- A patient table turns on a floor bearing; this fixed part is what its brake grips.
- Datum: the bearing's axis.
- Bearing: 295 mm outside diameter, and it centres the part.
- Eight M8 screws pass on a 344 mm circle, with spacers above and below at this level.
- Four M20 anchor nuts, 30 mm across flats, stand through the same level on a 340 mm circle; the nearest screw is 12.5° away.
- Brake: made for 5 mm between its jaws, which cover radii from 190 to 210 mm. It holds with 2 kN, in any position over a full turn.
- The caliper's body limits the radius to 207 mm.
- Floor washing and disinfectant reach it. 200 a year.

The jaws need an unbroken flat ring that does not rust. Paint or plating would wear off under the pads, so I use bare 304 plate, 5 mm thick, laser-cut and passivated.

The outside diameter is 410 mm. That gives a track from radius 190 to 205 mm, and a holding torque of 2 kN × 0.1975 m = 395 N m. The eight screws share it at about 290 N each.

The bore is 296 mm and centres on the bearing. For the anchor nuts I cut four notches 37 mm wide, open to the bore. A nut measures 34.6 mm over its corners, so it passes. The notches end at radius 188.5 mm, just inside the jaws, and so leave the track whole. The edges are broken by 0.3 mm, as hands meet them during assembly.

CAD program (CadQuery, mm):

```python
"""Brake disc. It is centred on the bearing and clamped between spacers; both faces of its rim are the turn brake's unbroken track.
The origin is on the bearing's axis, at the bearing's underside, with z up."""

import cadquery as cq

EDGE_BREAK = 0.3  # on the cut edges that a hand meets
TABLE_BASE_RIM = 5
TABLE_ANCHOR_PCD = 340
INDEX_R = 172
INDEX_Z = (26, 36)
INDEX_HOLES = 24
LOCK_ANGLE = 145
DISC_D = 410
DISC_T = 5
PIVOT_RING_OUTSIDE = 295  # the bearing under the table
INDEX_SCREW_D = 8
CLEARANCE = {3: 3.4, 4: 4.5, 5: 5.5, 6: 6.6, 8: 9, 10: 11, 12: 13.5, 16: 18.5, 20: 22}


def middle(span):
    return (span[0] + span[1]) / 2


DISC_Z = middle((TABLE_BASE_RIM, INDEX_Z[0])) - DISC_T / 2

part = (
    cq.Workplane("XY", origin=(0, 0, DISC_Z))
    .circle(DISC_D / 2)
    .circle((PIVOT_RING_OUTSIDE + 1) / 2)
    .extrude(DISC_T)
    # room for the anchor nuts
    .polarArray(TABLE_ANCHOR_PCD / 2 - 15, 30, 360, 4)
    .slot2D(30 + 37, 37)
    .cutBlind(DISC_T)
)
part = part.faces("|Z").edges().chamfer(EDGE_BREAK)

# index ring screws
screw_holes = (
    cq.Workplane("XY", origin=(0, 0, TABLE_BASE_RIM))
    .polarArray(INDEX_R, LOCK_ANGLE + 180 / INDEX_HOLES, 360, 8)
    .circle(CLEARANCE[INDEX_SCREW_D] / 2)
    .extrude(INDEX_Z[1] - TABLE_BASE_RIM)
)

result = part.cut(screw_holes)
```
